This arm carries a welding robot's wrist on one side of the forearm, so that a 30 mm torch cable can run straight along the forearm's axis into the wrist. From the point where forearm and wrist axes cross, in mm: the forearm's flange is 416 behind, with M10 screws 56 to each side at heights 98 and -54, and 6 mm dowels 40 to each side at 76; the wrist's reducer (66 spigot, eight M3 on 82) seats 78 to the side. Two 60 mm square motors (50 spigot, four M5 on 70) seat in the same plane, 82 up, 272.8 and 350.5 behind, each adjustable by 2.5 either way, driving belts on the far side. The wrist reaches 55.5 toward the arm. An emergency stop bends the flange with about 450 N·m; 24 a year.

The cable takes the middle, so the structure is a cranked plate beside it, with a flange at one end. Its wrist end stays 58 mm off the axis, 2.5 mm clear of the wrist at 55.5 mm.

Sand-cast A356 in temper T6 suits two dozen a year. The belt side is flat and lies on the mould's parting, so the whole outside drafts one way. The inside of the motors' house is drawn straight, 88 mm deep as cast, and no pattern would leave the sand there: a core must form it. The plate is 28 mm thick, with a pocket in its back that leaves a 9 mm floor and saves weight.

Motors and reducer sit on 8 mm webs milled to one level, which keeps the belts parallel. Slots let each motor slide 2.5 mm either way for tension. A walled house surrounds the motors, and threads round both sides take covers.

At the flange, 450 N·m over 152 mm of screw height is 3 kN on each pair of M10. A 48 mm opening passes the torch cable, and an 18 mm hole the motor leads.

CAD program (CadQuery, mm):

```python
"""Wrist arm. x runs forward along the forearm's axis and z up; the wrist's axis crosses it at x = 1044, and the plate lies toward -y."""

import math
import cadquery as cq

PITCH = {3: 0.5, 4: 0.7, 5: 0.8, 6: 1, 8: 1.25, 10: 1.5, 12: 1.75, 16: 2, 20: 2.5, 36: 4}
CLEARANCE = {3: 3.4, 4: 4.5, 5: 5.5, 6: 6.6, 8: 9, 10: 11, 12: 13.5, 16: 17.5, 20: 22}


def polar(radius, angle):
    return radius * math.cos(math.radians(angle)), radius * math.sin(math.radians(angle))


def ring(diameter, count, start=0):
    return [polar(diameter / 2, start + 360 * k / count) for k in range(count)]


def grid(us, vs):
    return [(u, v) for u in us for v in vs]


def about(centre, points):
    return [(centre[0] + u, centre[1] + v) for u, v in points]


def oblong(width, height, radius):
    return [(i * width / 2, j * height / 2, radius) for i, j in ((-1, -1), (1, -1), (1, 1), (-1, 1))]


STOCK = 3
DRAFT = 1.5
LEAD_IN = 0.6
SERVO_SPIGOT, SERVO_CIRCLE = 50, 70
REDUCER_SPIGOT, REDUCER_CASE_HOLES = 66, ring(82, 8, 22.5)
WRIST_HOLES = ring(SERVO_CIRCLE, 4, 45)
BELT_PITCH = 5
BELTS = {"J5": (720, 24, 36), "J6": (840, 28, 20)}  # length, teeth of the motor's and of the driven pulley
TENSION_TRAVEL = 2.5  # each way, in the motors' slots
TENSION_SLOT = (CLEARANCE[5] + 2 * TENSION_TRAVEL, CLEARANCE[5], 2.7)


def belt_centres(joint):
    length, first, second = BELTS[joint]
    runs = length - BELT_PITCH * (first + second) / 2
    return (runs + math.sqrt(runs ** 2 - 2 * (BELT_PITCH * (second - first) / math.pi) ** 2)) / 4


FOREARM = 1044
TUBE_END = 628
CRANK_DOWELS = [(-40, 76), (40, 76)]
CRANK_FLANGE_T = 14
UPPER_CRANK_BOLTS, LOWER_CRANK_BOLTS = [grid((-56, 56), [z]) for z in (98, -54)]  # the upper pair goes in from behind, the lower pair from the front
CRANK_FACE, CRANK_SEAT, CRANK_INNER, CRANK_HOUSE, J5_ZERO = -86, -78, -58, 10, 9
J5_AXIS, WRIST_MOTOR_Z = (FOREARM, 0), 82
J5_MOTOR, J6_MOTOR = [(FOREARM - math.sqrt(belt_centres(joint) ** 2 - WRIST_MOTOR_Z ** 2), WRIST_MOTOR_Z) for joint in ("J5", "J6")]
CRANK = [(638, 24, 10), (800, 24, 60), (1079, -71, 55.9), (1115, 35, 55.9), (835, 131, 70), (638, 131, 10)]
CRANK_CHEEK = [(634, -66, 5), (690, -58, 40), (750, -28, 60), (800, 40, 5), (634, 40, 5)]
MOTOR_HOUSE = [(634, 25, 10), (826, 25, 14), (826, 130, 14), (634, 130, 10)]
MOTOR_ROOM = [(658, 37, 12), (808, 37, 12), (808, 118, 12), (658, 118, 12)]
CRANK_RELIEF = [(836, 28, 8), (975, -19, 8), (985, 62, 8), (836, 114, 8)]
CRANK_FLANGE = [(TUBE_END - 5.5, -74, 6), (647, -74, 6), (647, 118, 6), (TUBE_END - 5.5, 118, 6)]
BELT_COVER_HOLES = [(647, 33), (647, 122), (750, 31), (826, 123), (925, -11), (960, 80), (1093.5, 0)]
MOTOR_HOOD_HOLES = [(652, 34), (652, 121), (815, 35), (815, 120)]
CABLE_GUIDE_HOLES = [(671, -2), (671, 17), (740, 17)]
WAYS = {"+X": (1, 0, 0), "-X": (-1, 0, 0), "+Y": (0, 1, 0), "-Y": (0, -1, 0), "+Z": (0, 0, 1), "-Z": (0, 0, -1)}


def on(side, level, point):
    """The place on a side of a piece whose z axis points out of it."""
    u, v = point
    origin = {"X": (level, u, v), "Y": (u, level, v), "Z": (u, v, level)}[side[1]]
    return cq.Location(cq.Plane(origin, (0, 1, 0) if side[1] == "X" else (1, 0, 0), WAYS[side]))


def placed(tool, side, level, points):
    """Copies of a tool that opens toward +z, one at each point of a side."""
    return cq.Workplane().newObject([tool.val().moved(on(side, level, point)) for point in points])


def outline(work, corners, inset=0):
    """A closed wire from corners (u, v, radius) that run anticlockwise, set in all round."""
    for k, (u, v, radius) in enumerate(corners):
        before, after = corners[k - 1], corners[(k + 1) % len(corners)]
        corner = cq.Vector(u, v)
        come = (corner - cq.Vector(*before[:2])).normalized()
        go = (cq.Vector(*after[:2]) - corner).normalized()
        turn = math.atan2(come.cross(go).z, come.dot(go))
        inward = cq.Vector(0, 0, 1).cross(come + go).normalized()
        corner = corner + inward * (inset / math.cos(turn / 2))
        radius = max(radius - inset * math.copysign(1, turn), 1) if radius else 0
        leg, rise = radius * abs(math.tan(turn / 2)), math.copysign(radius / math.cos(turn / 2) - radius, turn)
        start = corner - come * leg
        work = work.lineTo(start.x, start.y) if k else work.moveTo(start.x, start.y)
        if radius:
            work = work.threePointArc(corner + inward * rise, corner + go * leg)
    return work.close()


def drafted(corners, parting, end, edge=0, draft=DRAFT):
    """An outline drawn from a parting toward +y with draft, its far edge rounded."""
    lean = (end - parting) * math.tan(math.radians(draft))
    base = outline(cq.Workplane("XZ", origin=(0, parting, 0)), corners)
    block = outline(base.workplane(offset=parting - end), corners, lean).loft(ruled=True)
    return block.edges(">Y").fillet(edge) if edge else block


def revolved(profile):
    """A profile of (radius, z) turned about the z axis."""
    return cq.Workplane("XZ").polyline(profile).close().revolve(360, (0, 0), (0, 1))


def faced(side, level, points, size, stock=6):
    """All that stands above the level is cut away, over (width, height, corner radius)."""
    return placed(outline(cq.Workplane(), oblong(*size)).extrude(stock), side, level, points)


def pocket(side, level, points, size, depth):
    work = cq.Workplane()
    work = outline(work, oblong(*size)) if isinstance(size, tuple) else work.circle(size / 2)
    return placed(work.extrude(-depth), side, level, points)


def seat(side, level, points, size, depth):
    """A bore of H7 with a flat shoulder and a lead-in."""
    r = size / 2
    return placed(revolved([(0, 0), (r + LEAD_IN, 0), (r, -LEAD_IN), (r, -depth), (0, -depth)]), side, level, points)


def bored(side, level, points, size, depth, drill, deep):
    """Holes of a size to a depth, with the drill's own diameter and point beyond it."""
    r = drill / 2
    profile = [(0, 0.5), (size / 2, 0.5), (size / 2, -depth), (r, -depth), (r, -deep), (0, -deep - r * math.tan(math.radians(31)))]
    return placed(revolved(list(dict.fromkeys(profile))), side, level, points)


def drilled(side, level, points, size, depth):
    return bored(side, level, points, size, depth, size, depth)


def reamed(side, level, points, size, depth, drilled_past=1):
    return bored(side, level, points, size, depth, round(size - 0.2, 2), depth + drilled_past)


def tapped(side, level, points, size, depth):
    pitch = PITCH[size]
    return bored(side, level, points, size, depth, round(size - pitch, 2), depth + math.ceil(2 * pitch))


def zero_hole(side, level, point):
    """One of a pair across a joint: a gauge with two pins enters both when the axis is at zero"""
    return reamed(side, level, [point], 4, 6, drilled_past=0)


# the casting's skin
parting = CRANK_FACE - STOCK
flange_limits = outline(cq.Workplane("YZ", origin=(600, 0, 0)), [(-100, -76, 0), (72, -70, 16), (72, 114, 16), (-100, 120, 0)]).extrude(60)
skin = (
    drafted(CRANK, parting, CRANK_INNER, 6)
    .union(drafted(MOTOR_HOUSE, parting, CRANK_HOUSE + STOCK))
    .union(drafted(CRANK_CHEEK, parting, -70, 3))
    .union(drafted(CRANK_FLANGE, parting, 80, draft=1.2).intersect(flange_limits))
)

# the motors' room and the relief in the belt side
room_start, room_end = CRANK_SEAT + STOCK, CRANK_HOUSE + 10
motor_room = outline(cq.Workplane("XZ", origin=(0, room_start, 0)), MOTOR_ROOM).extrude(room_start - room_end)
part = skin.cut(motor_room).cut(drafted(CRANK_RELIEF, CRANK_FACE - 10, CRANK_INNER - 9, 5))

# belt side, with the motors' pilot and screw slots
part = (
    part.cut(faced("-Y", CRANK_FACE, [(864, 30)], (540, 230, 32), STOCK))
    .cut(pocket("-Y", CRANK_FACE, [J5_MOTOR, J6_MOTOR], (SERVO_SPIGOT + 2 * TENSION_TRAVEL, 50.2, 25), 12))
    .cut(pocket("-Y", CRANK_FACE, about(J5_MOTOR, WRIST_HOLES) + about(J6_MOTOR, WRIST_HOLES), TENSION_SLOT, 12))
)

# hood face and motor seats
part = (
    part.cut(faced("+Y", CRANK_HOUSE, [(743.5, 78)], (196, 126, 11), STOCK))
    .cut(faced("+Y", CRANK_SEAT, [(732.5, WRIST_MOTOR_Z)], (147, 68, 11), STOCK))
)

# reducer room and bore
part = (
    part.cut(pocket("+Y", CRANK_INNER, [J5_AXIS], 92, CRANK_INNER - CRANK_SEAT))
    .cut(seat("+Y", CRANK_SEAT, [J5_AXIS], REDUCER_SPIGOT, 8.5))
)

# flange: torch cable way, harness way, upper and lower screws, dowel holes, screw seats
part = (
    part.cut(faced("-X", TUBE_END, [(-8, 30)], (190, 270, 32)))
    .cut(pocket("-X", TUBE_END, [(0, -2)], 48, 22))
    .cut(drilled("-X", TUBE_END, [(-14, 45)], 18, 34))
    .cut(tapped("-X", TUBE_END, UPPER_CRANK_BOLTS, 10, 23))
    .cut(drilled("-X", TUBE_END, LOWER_CRANK_BOLTS, CLEARANCE[10], 21))
    .cut(reamed("-X", TUBE_END, CRANK_DOWELS, 6, 11))
    .cut(pocket("-Z", -74, [(TUBE_END + CRANK_FLANGE_T + 7, y) for y, _ in LOWER_CRANK_BOLTS], (14, 26, 4.2), 30))
)

# screws of the cover, the reducer, the hood and the torch cable guide, and the zero gauge hole
part = (
    part.cut(tapped("-Y", CRANK_FACE, BELT_COVER_HOLES, 4, 12))
    .cut(tapped("+Y", CRANK_SEAT, about(J5_AXIS, REDUCER_CASE_HOLES), 3, 10))
    .cut(tapped("+Y", CRANK_HOUSE, MOTOR_HOOD_HOLES, 4, 12))
    .cut(tapped("-Y", CRANK_FACE, CABLE_GUIDE_HOLES, 4, 10))
    .cut(zero_hole("+X", FOREARM + 55, (-72, J5_ZERO)))
)

result = part
```
